A gearmotor turns the lead screw of a tailstock quill. This piece stands between the barrel's rear wall and the motor.

Datum: the lead screw's axis and the rear wall's outer face.
- Barrel and motor are both 100 mm square; the barrel's corners are rounded to 12 mm.
- A nut on the screw, 28 mm across its corners and 8 mm thick, turns in the space between. It starts 6 mm from the wall and can move 3 mm further out under load.
- The motor has four through holes for M6 at 36 mm by 36 mm from the axis. Their screws reach 9 mm past its face.
- A 6 mm lead runs 36 mm below the axis.
- The motor gives 16 N m and weighs 3.8 kg.
- Twenty a year.

The nut decides the thickness: 6 + 8 + 3 = 17 mm. A 20 mm plate keeps the motor 3 mm clear of it at the end of its travel. A 40 mm bore leaves 6 mm round the nut's corners.

The torque is small. On a radius of 51 mm, four screws share 16 N m as about 80 N each. M6 threads take the screws' 9 mm, which is 1.5 diameters.

The outline repeats the barrel's 100 mm square and its corners, so the weld to the wall can be dressed flush. A square edge would leave that weld no groove, and dressing would grind it away, so the edge at the wall has a 5 mm bevel at 45° all round. I cut the plate by laser from S235, which welds well, with a 9 mm hole for the lead, and then grind the bevel, which stops 4.5 mm short of that hole. The M6 threads are drilled and tapped only after welding, measured from the lead screw's own hole, so weld shrinkage cannot push the motor off the axis.

The model, in CadQuery:

```python
"""Motor flange."""

import cadquery as cq

SIDE = 100
R = 12
FLANGE = 20
CABLE_Z = -36
SCREWS = [(-36, -36), (-36, 36), (36, -36), (36, 36)]
BEVEL = 5  # the groove for the weld to the wall, which is dressed flush

result = (
    cq.Workplane("XY")
    .rect(SIDE, SIDE)
    .extrude(FLANGE)
    .edges("|Z")
    .fillet(R)
    .faces("<Z")
    .edges()
    .chamfer(BEVEL)  # before the bores, so that only the outline is bevelled
    .faces(">Z")
    .workplane(origin=(0, 0, FLANGE))
    .hole(40)
    .pushPoints([(0, CABLE_Z)])
    .hole(9)
    .pushPoints(SCREWS)
    .hole(6)
)
```
